We need a housing that joins a gearmotor to a robot's wheel shaft and carries the wheel. 1,200 a year.

Distances run outward from the gearhead's face. The gearhead has an 18 mm pilot, 2 mm high, and four M3 threads on a 28 mm circle. A 16 mm coupling turns between 2.5 and 16 mm. Two bearings, 8 × 16 × 5, sit at 18–23 and 33–38 mm; their inner rings are clamped on the shaft. The wheel's hub starts at 41.4 mm.

The housing mounts at 10 mm against a plate with a 20.6 mm hole (in half of the plates a slot, open at the top), four 4.5 mm holes at ±14.5, ±9 mm, and 3.4 mm key holes in line with the motor screws. The room behind the plate is 44 mm wide. It reaches 15.8 mm below the axis, and 18.9 mm over its middle 30 mm.

The wheel, 49.9 mm out, brings 41 N up, 30 N fore or aft and a further 1.5 N·m of bending in the upright plane. A motor must come off without removing the housing from the plate. The room is dry.

Bearings and gearhead must share one axis, so this is a turned piece, in 6061 for low weight. A 42 mm flange, 10 mm thick and milled to 36 mm across flats, carries the screws. A 20 mm nose passes through the plate and ends at 40.5 mm, 0.9 mm short of the hub.

The 16 H7 seat is turned in one chucking with the nose. The outer rings slide in and float 0.2 mm between a shoulder and a circlip, so nothing is pressed through the balls. Behind them is a 17 mm chamber for the coupling. The nose is thinnest there, at 1.5 mm, and sees √(3,140² + 1,200²) / 375 = 9 MPa.

The motor screws sit in counterbores 7.5 mm deep. An M3 × 6 backs right out inside its counterbore, and the plate's 3.4 mm hole keeps it from falling out, except at an open slot. Four M4 threads take the mounting screws.

The model, in build123d:

```python
"""Bearing block. The gearhead sits on z = 0, with the coupling's chamber before it. Both bearings float in the nose, between a shoulder and the snap ring."""

from math import cos, radians, sin
from build123d import *

CLEAR_M3 = 3.4
MOTOR_Y, BLOCK_Y, BEARING_Y = 84, 94, 102
SHAFT_BEARING = (8, 16, 5)  # 688: bore, outside, width
BLOCK_SEAT = SHAFT_BEARING[1]  # H7: the outer rings stand still under their load, and slide in
SPACER_L = 10
OUTER_BEARING_Y = BEARING_Y + SHAFT_BEARING[2] + SPACER_L
BLOCK_D = 42
BLOCK_FLATS = 36
BLOCK_T = BLOCK_Y - MOTOR_Y
BLOCK_L = 40.5
NOSE_D = 20
BLOCK_SCREWS, COUNTERBORE = (29, 18), (6, 7.5)  # the motor screws back right out inside their counterbores
PILOT_DEPTH = 2.5
CHAMBER_D = 17
CHAMBER_Y = 100.8
SHOULDER_D = 14
RING_D, RING_T, RING_GROOVE, SHAFT_FLOAT = 16.8, 1, 1.1, 0.2  # DIN 472 groove
RING_Y = OUTER_BEARING_Y + SHAFT_BEARING[2] + SHAFT_FLOAT + RING_T - RING_GROOVE
MOTOR_PILOT = 18
MOTOR_CIRCLE = 28
UP = (Align.CENTER, Align.CENTER, Align.MIN)


def grid(size, at=(0, 0)):
    return [(at[0] + a * size[0] / 2, at[1] + b * size[1] / 2) for a in (1, -1) for b in (-1, 1)]


def ring(diameter, count, start=0):
    return [(diameter / 2 * cos(a), diameter / 2 * sin(a)) for a in (radians(start + 360 * k / count) for k in range(count))]


def turned(*points, mode=Mode.ADD):
    """Revolves a profile of (radius, z) about Z, in the open BuildPart."""
    return add(Solid.revolve(Face(Wire.make_polygon([(r, 0, z) for r, z in points])), 360, Axis.Z), mode=mode)


seat, groove, bore, nose, flange = BEARING_Y - MOTOR_Y, RING_Y - MOTOR_Y, BLOCK_SEAT / 2, NOSE_D / 2, BLOCK_D / 2
pilot, chamber, back, shoulder = MOTOR_PILOT / 2, CHAMBER_D / 2, CHAMBER_Y - MOTOR_Y, SHOULDER_D / 2
with BuildPart() as block:
    turned((pilot + 0.4, 0), (flange - 0.5, 0), (flange, 0.5), (flange, BLOCK_T - 0.5), (flange - 0.5, BLOCK_T), (nose, BLOCK_T), (nose, BLOCK_L - 0.5), (nose - 0.5, BLOCK_L),
           (bore + 0.4, BLOCK_L), (bore, BLOCK_L - 0.4), (bore, groove + RING_GROOVE), (RING_D / 2, groove + RING_GROOVE), (RING_D / 2, groove), (bore, groove),
           (bore, seat), (shoulder, seat), (shoulder, back), (chamber, back), (chamber, PILOT_DEPTH + pilot - chamber), (pilot, PILOT_DEPTH), (pilot, 0.4))
    Box(BLOCK_D, BLOCK_FLATS, BLOCK_L, align=UP, mode=Mode.INTERSECT)
    with Locations(*grid(BLOCK_SCREWS)):
        Hole(2)  # M4
    with Locations(*[(x, y, BLOCK_T) for x, y in ring(MOTOR_CIRCLE, 4)]):
        CounterBoreHole(CLEAR_M3 / 2, COUNTERBORE[0] / 2, COUNTERBORE[1])

result = block.part
```
